An operator sets the size of a thread rolling head by hand, by turning a ring gear inside it. Your part takes his key at the back of the head and drives that ring.

Heights are from the floor of the gear room:
- **Ring gear:** outside teeth, module 1, 20 degrees, 164 teeth, standing from 0 to 18. Its axis is parallel to yours, 90.5 mm away.
- **Room:** a round pocket of 20 mm about your axis, closed at 33 by a plate 18 mm thick.
- **Bearings available:** a blind hole of 8 mm, 10 deep, in the floor, and a hole of 12 mm through the plate.

Full adjustment turns the ring by 55 degrees. Only hand torque acts, as the ring is locked separately during work. Coolant and fine scale get in. The part must not fall out or work loose endwise. 400 a year.

Gear and shaft are one piece of 42CrMo4, turned and then hobbed.

The centre distance fixes the teeth: 2 x 90.5 - 164 = 17 at module 1. That is 19 mm over the tips, so it turns in the 20 mm pocket with 0.5 to spare. Full adjustment takes 55 / 360 x 164 / 17 = 1.5 turns of the key, which is quick yet fine enough to set by feel.

The teeth run for 32.9 mm, though the ring needs only 18. The toothed body then fills the room between floor and plate with 0.1 of play, and no collar or clip is needed.

A 7.95 pivot, 8 long, runs in the floor, and an 11.95 neck runs in the plate. Both are thinner than the teeth's root, so the hob passes over them. An 8 mm square stands 8 mm out behind the plate. Its corners measure 11.3 and pass through the 12 mm hole.

The part in CadQuery (millimetres):

```python
"""Adjusting gear. Turned by a key from behind the flange plate."""

from math import acos, cos, degrees, pi, radians, sin, tan
import cadquery as cq

SPIGOT_PLAY = 0.05
GEAR_Z = 112
PLATE_Z = 145
HEAD_L = 163
ADJUSTER_PIVOT = 8
ADJUSTER_NECK = 12
ADJUSTER_SQUARE = 8
ADJUSTER_TEETH = 17


def polar(r, angle):
    return (r * cos(radians(angle)), r * sin(radians(angle)))


def gear(module, teeth, thinner, tip=1.0, root=1.25, turn=0):
    """A 20 degree involute outline with a tooth at the angle turn."""
    pitch = module * teeth / 2
    base, top, floor = pitch * cos(radians(20)), pitch + tip * module, pitch - root * module
    involute = lambda r: tan(acos(base / r)) - acos(base / r)
    half = lambda r: degrees((pi * module / 2 - thinner) / (2 * pitch) + involute(pitch) - involute(max(r, base)))
    low = max(base, floor)
    middle = (low + top) / 2
    plan = cq.Workplane("XY").moveTo(*polar(floor, turn - half(low)))
    for k in range(teeth):
        mid = turn + 360 * k / teeth
        if k > 0:
            plan = plan.lineTo(*polar(floor, mid - half(low)))
        if floor < low:
            plan = plan.lineTo(*polar(low, mid - half(low)))
        plan = (
            plan.threePointArc(polar(middle, mid - half(middle)), polar(top, mid - half(top)))
            .lineTo(*polar(top, mid + half(top)))
            .threePointArc(polar(middle, mid + half(middle)), polar(low, mid + half(low)))
        )
        if floor < low:
            plan = plan.lineTo(*polar(floor, mid + half(low)))
    return plan.close()


ADJUSTER_W = PLATE_Z - GEAR_Z - 0.1
FINE_BACKLASH = 0.08

square, pivot = HEAD_L - GEAR_Z, (ADJUSTER_PIVOT - SPIGOT_PLAY) / 2

result = (
    gear(1, ADJUSTER_TEETH, FINE_BACKLASH)
    .extrude(ADJUSTER_W)
    .faces(">Z").workplane()
    .circle((ADJUSTER_NECK - SPIGOT_PLAY) / 2)
    .extrude(square - ADJUSTER_W)
    .faces(">Z").workplane()
    .rect(ADJUSTER_SQUARE, ADJUSTER_SQUARE)
    .extrude(ADJUSTER_SQUARE)
    .faces("<Z").workplane()
    .circle(pivot)
    .extrude(ADJUSTER_PIVOT)
    .faces("<Z").edges()
    .chamfer(0.5)
)
```
